- Head of a swinging fuse holder: lineman's grip and pivot for a contact arm.
- Datum: the tube's axis at its upper end. "In" is toward the post.
- The tube is 23 mm across for its last 31 mm. A 17.8 mm liner stands 2 mm above it and vents arc gas upward. Epoxy holds the tube in this head, and an M3 × 10 screw from the side, 19 below the tube's end, locks it.
- The arm turns on a 5 mm rivet, 53 in and 0.5 up. Its fork is 16 wide inside; a spring takes 6 of that on one side.
- The arm turns 25° and needs a stop at each end. Held, its foot lands 4.5 below the rivet, 16 to 21 in. The spring's leg bears at the same level, 3 off the middle.
- A stick's hook needs a 24 mm opening on the outer side and pushes with 150 N.
- The link pulls the arm down with up to 50 N.
- Outdoors; 20,000 a year.

A ring on one side and a pivot far out on the other make this a die casting in brass, cast over a stepped core pin. The die parts along the middle of the ring and the web.

The ring has a 27 mm hole, is 34 mm outside and 9 mm wide, with rounded edges for the hook. Its neck is 6.5 mm wide and 9 mm high. If the stick pushes along the tube, the neck sees 150 × 24/(6.5 × 9²/6) = 41 MPa.

A 4 mm web reaches in to the pivot. Along its top runs a flange, 12 mm wide and 3 mm thick, because the web alone is too narrow for the spring's leg. The arm's foot lands on the same flange. A block behind the pivot stops the arm at 25°.

The lug fills the fork on one side only, with 0.5 mm of play, and leaves the other 6 mm to the spring.

The socket is bored to 23.2 mm. A shoulder above it stops the tube, and an 18.5 mm hole lets the liner through.

The part in build123d (millimetres):

```python
"""Upper ferrule. The origin is on the tube's axis, 31 below the tube's upper end; -X is in, toward the post."""

from collections import namedtuple
from build123d import *

CAST_R = 1
CAST_PLAY = 0.5  # between cast faces that run on each other
PIVOT_HOLE = 5.2
LUG_R = 5
Coil = namedtuple("Coil", "wire radius turns pitch leg free")  # free: degrees that the loose spring unwinds
ARM_COIL, HOOD_COIL = Coil(1.2, 3.9, 3.5, 1.3, 20, -40), Coil(3, 6, 5.5, 3.1, 13.5, -24)
LEDGE, HOOD_LEDGE = (coil.radius + coil.wire / 2 for coil in (ARM_COIL, HOOD_COIL))  # from a pivot to the faces that its spring's legs lie on
LINER_L = 308
FERRULE_D = 30
SOCKET_D = 23.2
UPPER_L = 27
UPPER_Z = 275
MOUTH_D = 28
CORED_D, VENT_D, SOCKET_L = 21.5, 18.5, 31.2
RING_AT, RING_D, RING_HOLE, RING_W, NECK_W, NECK_H = (39, 6), 34, 27, 9, 6.5, 9
NECK_R, PIP_AT, PIP_R = 5, (-13.5, 4), 3
PIVOT_AT = (-53, UPPER_L + LEDGE)
WEB_T, FLANGE_W, FLANGE_T = 4, 12, 3
WEB = [(-13, 7), (-13, UPPER_L), (-44, UPPER_L, 5), (-50, 33), PIVOT_AT, (-56, UPPER_L + 1), (-46, 22, 10)]
LOCK_Z, LOCK_D, LOCK_L = 12, 3, 10  # the tips bear on the tube, so the heads stand clear
FORK_W = 16
FORK_ROOF = 6
TRIP = 25


def at(point):
    return Pos(point[0], 0, point[1])


ACROSS = Rot(90, 0, 0)
LOWER_LOCK = Pos(0, 0, LOCK_Z) * Rot(0, 90, 0) * Pos(0, 0, FERRULE_D / 2)
UPPER_LOCK = Rot(0, 0, 90) * LOWER_LOCK
UP = (Align.CENTER, Align.CENTER, Align.MIN)


def outline(corners):
    """A polygon with rounded corners."""
    with BuildSketch() as shape:
        Polygon(*[corner[:2] for corner in corners], align=None)
        for x, y, radius in [corner for corner in corners if len(corner) == 3]:
            fillet(shape.vertices().sort_by_distance((x, y, 0))[0], radius)
    return shape.sketch


def slab(corners, width, mode=Mode.ADD):
    """Extrudes a side view evenly about the middle plane."""
    return extrude(Plane.XZ * outline(corners), width / 2, both=True, mode=mode)


def ring(bore, outside, length):
    with BuildPart() as part:
        with BuildSketch():
            Circle(outside / 2)
            Circle(bore / 2, mode=Mode.SUBTRACT)
        extrude(amount=length)
    return part.part


machined = True

with BuildPart() as part:
    Cylinder(FERRULE_D / 2, UPPER_L, align=UP)
    fillet(part.edges().filter_by(GeomType.CIRCLE), CAST_R)
    Cylinder(MOUTH_D / 2, LINER_L - UPPER_Z, align=UP)
    fillet(part.edges().sort_by(Axis.Z)[-1], CAST_R)
    with BuildPart(at(RING_AT) * ACROSS) as pull_ring:
        add(Pos(0, 0, -RING_W / 2) * ring(RING_HOLE, RING_D, RING_W))
        fillet(pull_ring.edges().filter_by(GeomType.CIRCLE), CAST_R)
    with BuildSketch(Plane.XZ) as neck, Locations(RING_AT):
        Circle(RING_D / 2 - 0.2)
        Rectangle(RING_AT[0], NECK_H, align=(Align.MAX, Align.CENTER))
        fillet(neck.vertices().group_by(Axis.X)[1], NECK_R)
        Circle(RING_HOLE / 2 + CAST_R, mode=Mode.SUBTRACT)
    extrude(amount=NECK_W / 2, both=True)
    with Locations(at(PIP_AT)):
        Sphere(PIP_R)
    slab(WEB, WEB_T)
    with Locations((0, 0, UPPER_L)):
        Box(-PIVOT_AT[0] - 2 * LUG_R, FLANGE_W, FLANGE_T, align=(Align.MAX, Align.CENTER, Align.MAX))
    with Locations(at(PIVOT_AT) * ACROSS * Pos(0, 0, -WEB_T / 2)):  # the arm's spring lies beside this lug
        Cylinder(LUG_R, (WEB_T + FORK_W) / 2 - CAST_PLAY, align=UP)
    with Locations(at(PIVOT_AT) * Rot(0, -TRIP, 0) * Pos(-2, 0, FORK_ROOF)):  # stops the tripped arm
        Box(7, WEB_T, FORK_ROOF, align=(Align.MAX, Align.CENTER, Align.MAX))
    Hole(CORED_D / 2, SOCKET_L - 0.5)
    Hole(VENT_D / 2)
    if machined:
        Hole(SOCKET_D / 2, SOCKET_L)
        with Locations(at(PIVOT_AT) * ACROSS):
            Hole(PIVOT_HOLE / 2)
        with Locations(UPPER_LOCK):
            Hole(LOCK_D / 2, LOCK_L)

result = part.part
```
